- Grounds the broad face of a pluggable module's shell to the sheet-metal port around it; one above, one below, so 400,000 a year.
- Positions in mm from the sheet's front edge, y rearward, x from the middle.
- Sheet: 0.25 thick, its front edge recessed over a width of 17.1.
- Module: slides in and out along y, 100 swaps. It leaves 0.05 to 0.35 above the sheet's inner face, and the part must still touch at 0.35.
- Front ring: fits round the port afterward. It leaves 0.25 ahead of the edge and 0.25 outside the sheet.
- Ring's pegs: 1.2 wide, at x = ±4.35, entering holes in the upper sheet that span y = 1.05 to 1.95.
- Shield currents only; -40 to 85 °C.

A gap that can shrink to 0.05 mm sets the foil's thickness. I take hard 301 stainless, nickel plated, from a progressive die.

Six fingers, about 2.5 mm wide, follow the module's shell separately. Their arches stand 0.59 mm above the sheet when free, so 0.24 mm of deflection remains at the widest gap. Pressed flat, the 4.3 mm arch radius gives 0.05 / (2 x 4.3) = 0.58% strain, about the limit for this strip. The fingers are rooted at the front and their rear ends are free, so they lengthen as they flatten and an entering module cannot catch a tip.

The front folds round the sheet's edge at 0.2 mm inner radius, which just fills the 0.25 mm that the ring leaves. The outer leg pinches the sheet lightly and flares at its end to lead it on. Two holes of 1.6 x 1 mm pass the pegs above the port; below it, the ring's front alone keeps the part on its sheet.

CAD program (CadQuery, mm):

```python
"""Wide gasket."""

from math import cos, degrees, radians, sin, tan
import cadquery as cq

CORNER = 0.15
SHEET = 0.25
FOIL, FOIL_R, LAND = 0.05, 0.2, 0.5
ARCH_ANGLE, ARCH_R = 20, 4.3  # so gentle that a finger springs back from flat
SLIT_FROM, SLIT_TO = 0.3, 8  # the slits run out at the fingers' tips
FLANK = FOIL + ARCH_R * tan(radians(ARCH_ANGLE / 2))
ARCH = [LAND, (ARCH_ANGLE, ARCH_R), FOIL, (-2 * ARCH_ANGLE, ARCH_R), FLANK]
LEAN, HOOK_FLAT = 15, 1.75  # the hook's leg leans back onto the sheet
PINCH = 0.04
BULGE = 2 * (FOIL_R + FOIL) - SHEET  # its fold stands so far off the sheet
JOGGLE = (BULGE - FOIL - (2 * FOIL_R + FOIL) * (1 - cos(radians(LEAN)))) / sin(radians(LEAN))
BRIDGE = [(90, FOIL_R), FOIL, (90, FOIL_R), FOIL, (LEAN, FOIL_R), JOGGLE]
HOOK_JAW = [*BRIDGE, (degrees(PINCH / HOOK_FLAT) - LEAN, FOIL_R), HOOK_FLAT]
HOOK = [*HOOK_JAW, (-30, FOIL_R), 0.4]  # its flare leads it over the sheet
PEGS, HOOK_HOLE, FOIL_HOLE = (-4.35, 4.35), 1.5, (1.6, 1)  # holes in the hooks
WIDE_GASKET = dict(width=16.8, slits=5, pitch=2.85, gap=0.4, arch=ARCH, hook=HOOK, holes=PEGS, hole_y=HOOK_HOLE)


def bend(at, turn, radius):
    """The place and heading after an arc."""
    y, z, way = at
    chord = 2 * radius * sin(abs(turn) / 2)
    return y + chord * cos(way + turn / 2), z + chord * sin(way + turn / 2), way + turn


def beside(at, distance):
    """The point so far to the left of the middle line."""
    y, z, way = at
    return y - distance * sin(way), z + distance * cos(way)


def strip(start, heading, path, thickness=SHEET):
    """The section of bent strip, about its middle line."""
    knots, middles = [(*start, radians(heading))], []
    for move in path:
        at = knots[-1]
        if isinstance(move, tuple):
            turn, radius = radians(move[0]), move[1] + thickness / 2
            middles.append(bend(at, turn / 2, radius))
            knots.append(bend(at, turn, radius))
        else:
            y, z, way = at
            middles.append(None)
            knots.append((y + move * cos(way), z + move * sin(way), way))

    half = thickness / 2
    section = cq.Workplane("YZ").moveTo(*beside(knots[0], half))
    for middle, knot in zip(middles, knots[1:]):
        if middle:
            section = section.threePointArc(beside(middle, half), beside(knot, half))
        else:
            section = section.lineTo(*beside(knot, half))
    section = section.lineTo(*beside(knots[-1], -half))
    for middle, knot in zip(middles[::-1], knots[-2::-1]):
        if middle:
            section = section.threePointArc(beside(middle, -half), beside(knot, -half))
        else:
            section = section.lineTo(*beside(knot, -half))
    return section.close()


def gasket(width, slits, pitch, gap, arch, hook, holes, hole_y):
    """Arched fingers that slide on z = 0, hooked round a sheet's edge at y = 0."""
    slots = (
        cq.Workplane("XY")
        .center(0, (SLIT_FROM + SLIT_TO) / 2)
        .rarray(pitch, 1, slits, 1)
        .slot2D(SLIT_TO - SLIT_FROM, gap, 90)
        .extrude(ARCH_R, both=True)
    )
    fingers = strip((0, FOIL / 2), 0, arch, FOIL).extrude(width / 2, both=True).cut(slots)
    clip = strip((0, FOIL / 2), 180, hook, FOIL).extrude(width / 2, both=True)
    windows = (
        cq.Workplane("XY", origin=(0, 0, PINCH - SHEET))
        .pushPoints([(x, hole_y) for x in holes])
        .placeSketch(cq.Sketch().rect(*FOIL_HOLE).vertices().fillet(CORNER))
        .extrude(-SHEET)
    )
    return fingers.union(clip).cut(windows)


result = gasket(**WIDE_GASKET)
```
